The operator of a lifting arm steers it by a tubular handle, which is held in two standard tube clamps. This part carries the clamps on the front of a horizontal square bar.

- Bar: 50 × 50 mm tube with a 3 mm wall and rounded corners. The joint to it is permanent.
- Clamps: each 56 mm wide and 30 mm high, one above the other, with centres 28 mm above and below the bar's centre line.
- Each clamp has two M6 screws, 40 mm apart across the width, which reach 10.6 mm beyond its back.
- The operator may push or pull with 300 N, 280 mm above the bar.
- The handle must come off with a hex key.
- 150 machines a year, one on each.

The screws reach further than the clamp's back, so their tips need somewhere to go. They sit 28 mm from the centre line and the bar's edge is at 25 mm. A 6 mm thread therefore just clears the bar above and below, helped by its rounded corners, and the screws can pass right through.

The two clamps together cover 56 × 86 mm; the plate is 64 × 90 mm, so both stand fully on it. Taken about the lower clamp, the handle's pull gives 300 × (280 + 28) / 56 = 1.65 kN at the upper one, or 825 N a screw. At 10 mm thick, the plate gives each M6 more than one and a half diameters of thread.

I cut it by laser from S235 and weld it to the bar: down both sides of the plate, and for 25 mm along the bar's upper and lower edges, midway between the screws. A longer bead there would run into their holes. The threads are tapped after welding, so heat and spatter can't spoil them.

The model, in OpenSCAD:

```openscad
// Clamp plate.

$fn = 96;

CLAMP_SCREWS = 40;
CLAMP_PITCH = 56;
CLAMP_PLATE = [64, 90, 10];

module holes(d, places) {
    for (p = places)
        translate(p) circle(d = d);
}

function grid(wide, high) =
    [for (i = [-1, 1], j = [-1, 1]) [i * wide / 2, j * high / 2]];

module clamp_plate() {
    linear_extrude(CLAMP_PLATE[2])
        difference() {
            offset(r = 4)
                square([CLAMP_PLATE[0] - 2 * 4, CLAMP_PLATE[1] - 2 * 4], center = true);
            holes(6, grid(CLAMP_SCREWS, CLAMP_PITCH));
        }
}

clamp_plate();
```
